Job: carry two friction linings between the plates of a motor's holding brake, and pass their torque to a hub on the shaft while sliding freely along it.

Interfaces, all about the shaft axis:
- Linings: rings 97 x 77 x 1 mm, one on each face.
- Hub: 37 involute splines, module 1.5, 20°, 58.5 mm over the tips, teeth 0.05 mm thin.
- A bearing 52 mm across must pass through the disc at assembly.
- Three fixed spacers, 7.9 mm thick, stand round it at radius 53.5.
- The spacers are faced to suit the disc afterwards; it may be up to 3 mm thick.

Loads: 41 N m, in both directions, mostly at rest. Total spline play must stay below 0.3°. Heat: about 120 °C. Yearly need: 3,000.

A flat ring that turns with the shaft should be light, so I cut it by laser from 2 mm mild steel. The splines are then broached, because a laser edge is too rough to slide on. 

At the splines, 41 N m is 41 / 0.02775 = 1,480 N. Spread over 37 teeth, 2.25 mm high and 2 mm thick, that is 9 MPa. Even with a quarter of the teeth in contact it stays below 40 MPa, so thicker steel would only add inertia.

The spline tips lie on 54 mm, which passes the bearing with 1 mm all round. The spaces are 0.05 mm wide of nominal. With the hub's thin teeth the play is 0.1 mm, or 0.21°.

The outside matches the linings at 97 mm. That supports them to the edge and keeps 1 mm from the spacers.

The model, in CadQuery:

```python
"""Friction disc. The splined steel carrier; a lining is bonded on each face."""

from math import acos, cos, degrees, pi, radians, sin, tan
import cadquery as cq

CARRIER_T = 2
LINING_D = 97
MODULE = 1.5
SPLINES = 37
BACKLASH = 0.05
CARRIER_BORE = 54  # passes over the rear bearing


def polar(radius, angle):
    return radius * cos(radians(angle)), radius * sin(radians(angle))


def spline_sketch(root, tip, thinning):
    """Involute splines, 20 degrees, with a tooth on the x axis."""
    pitch = MODULE * SPLINES / 2
    base = pitch * cos(radians(20))
    involute = lambda r: tan(acos(min(base / r, 1))) - acos(min(base / r, 1))
    half = lambda r: degrees((pi * MODULE / 2 - thinning) / (2 * pitch) + involute(pitch) - involute(r))
    step = 360 / SPLINES
    sketch = cq.Workplane("XY").moveTo(*polar(root, -half(root)))
    for a in (k * step for k in range(SPLINES)):
        sketch = (
            sketch
            .threePointArc(polar(pitch, a - half(pitch)), polar(tip, a - half(tip)))
            .threePointArc(polar(tip, a), polar(tip, a + half(tip)))
            .threePointArc(polar(pitch, a + half(pitch)), polar(root, a + half(root)))
            .threePointArc(polar(root, a + step / 2), polar(root, a + step - half(root)))
        )
    return sketch.close()


def carrier_bore_sketch():
    return spline_sketch(CARRIER_BORE / 2, MODULE * (SPLINES / 2 + 1.2), -BACKLASH)


disc = (
    cq.Workplane("XY")
    .circle(LINING_D / 2)
    .extrude(CARRIER_T)
    .cut(carrier_bore_sketch().extrude(CARRIER_T))
)

result = disc
```
